A rod with a ball joint at each end holds the sweeper's rear axle sideways. We want one piece that carries the ball stud at either end, though the two mountings differ.

Datum: the stud's axis.
- Stud: M12, upright. Its collar, 22 across, sits on the piece's top face, with the ball's centre 22 mm above. The shank is plain for 10 mm below the collar, then threaded for 19 mm. The lock nut is 14.4 high.
- On the axle: the flat top of a tube 45 wide, whose end is 30 mm from the stud. The piece rests on it.
- On the chassis: the lower end of an upright tube, 40 × 60, whose 40 mm side spans 35 to 75 mm from the stud. It stands on the piece.

The rod pulls or pushes with up to 4.7 kN, level and square to the line from stud to mounting. Road spray. 240 a year.

Both mountings accept a flat strip, one from below and one from above, so a single laser-cut plate in S355 serves both ends and is welded on.

The stud sets the thickness. Its thread starts 10 mm down, so the plate must be thicker than that for the nut to clamp, and 12 mm still leaves 17 mm of shank for a 14.4 mm nut.

The plate is 36 mm wide and reaches 85 mm from the stud. That gives 55 mm of lap on the axle's tube and passes 10 mm beyond the chassis tube, leaving room for a weld.

At the chassis tube 4.7 kN bends the plate by 165 N m, or 63 MPa. The ball stands 28 mm above the plate's middle and also twists it, for about 95 MPa in shear. Together that is some 175 MPa. The hole is 12.2 mm and the corners are rounded.

The model, in FreeCAD:

```python
"""Panhard tab."""

import FreeCAD as App
import Part
from FreeCAD import Vector

PIVOT_HOLE = 12.2
STEER_ARM_T = 12
PANHARD_TAB = 55

# A laser-cut plate, centred on its plane, with a hole
plate = Part.makeBox(PANHARD_TAB + 30 + 20, 36, STEER_ARM_T, Vector(-20, -18, -STEER_ARM_T / 2))
corners = [e for e in plate.Edges if e.BoundBox.ZLength > STEER_ARM_T / 2]
plate = plate.makeFillet(8, corners)

hole = Part.makeCylinder(PIVOT_HOLE / 2, STEER_ARM_T + 2, Vector(0, 0, -STEER_ARM_T / 2 - 1))

result = plate.cut(hole)
Part.show(result)
```
